A chain at the end of a roller brush needs a guard against fingers and spray. This part is the guard's rim; a flat outer plate is joined to it.

Datum: the roller's axis, with u toward the beam that carries the drive and w across it.

- The guard is 69 mm deep along the axis.
- A bearing housing at the datum reaches 35.5 mm to each side along u.
- The second sprocket is at u = 133 mm. Its motor mount spans u = 102 to 164 and w = ±34 mm.
- The beam's end, 76 mm high and centred on w = 0, enters the guard. Its back lies at u = 168 mm, where the outer plate's 2 mm flange is screwed on.
- The end plate that carries the bearing stands in the guard too. Its tip reaches u = -36 mm and is 18 mm high, centred on w = 0, with corners rounded to 3 mm.
- A flat back closes the guard toward the brush. It is fixed to the end plate, and the rim slides over it with 0.4 mm to spare all round.
- The outside must stay within 60 mm of the axis on the side away from the beam.
- Wet, and knocked against panel frames.
- 400 a year.

The rim has to pass round a bearing, a motor mount and the beam's end, and stay slim at the free end. One strip does it: a round nose with two straight legs that reach back to u = 170 mm, level with the back of the plate's flange.

The nose has an outside radius of 46 mm about a point at u = 3, w = 6. That keeps its inside about 4 mm off the tip of the bearing housing, and 2.6 mm off the end plate's. The upper leg runs parallel to u at w = 52. The lower one drops by 3.4 degrees to w = -50. Between them the 76 mm beam passes with room to spare.

The strip is cut by laser, 69 mm wide, and rolled round the nose. At 2 mm, 5052 sheet takes knocks, rolls without cracking and welds well to the outer plate. The back leaves only 0.4 mm, and the paint on rim and back takes up to 0.2 mm of that. So before it is painted, the welded rim is tried over a gauge plate cut 0.2 mm larger all round than the back, and dressed where it binds. There are no holes, as the plate carries the screws.

The part in CadQuery (millimetres):

```python
"""Cover band."""

from math import asin, atan2, cos, degrees, hypot, radians, sin
import cadquery as cq

SHEET = 2
BEAM_U = 168
COVER_IN, COVER_OUT, NOSE_AT, NOSE_R, COVER_LOW = 585, 654, (3, 6), 46, -50
COVER_ROOT, COVER_HIGH = BEAM_U + SHEET, NOSE_AT[1] + NOSE_R
COVER_SLOPE = degrees(asin(NOSE_R / hypot(COVER_ROOT - NOSE_AT[0], NOSE_AT[1] - COVER_LOW)) - atan2(NOSE_AT[1] - COVER_LOW, COVER_ROOT - NOSE_AT[0]))


def polar(r, angle, about=(0, 0)):
    return (about[0] + r * cos(radians(angle)), about[1] + r * sin(radians(angle)))


low, inner = polar(NOSE_R, COVER_SLOPE - 90, NOSE_AT), polar(NOSE_R - SHEET, COVER_SLOPE - 90, NOSE_AT)
leg = (COVER_ROOT - inner[0]) / cos(radians(COVER_SLOPE))
band = (
    cq.Workplane("XY")
    .moveTo(*low)
    .lineTo(*polar(leg, COVER_SLOPE, low))
    .lineTo(*polar(leg, COVER_SLOPE, inner))
    .lineTo(*inner)
    .threePointArc(polar(NOSE_R - SHEET, 180, NOSE_AT), polar(NOSE_R - SHEET, 90, NOSE_AT))
    .lineTo(COVER_ROOT, COVER_HIGH - SHEET)
    .lineTo(COVER_ROOT, COVER_HIGH)
    .lineTo(*polar(NOSE_R, 90, NOSE_AT))
    .threePointArc(polar(NOSE_R, 180, NOSE_AT), low)
    .close()
    .extrude(COVER_OUT - COVER_IN)
)

result = band
```
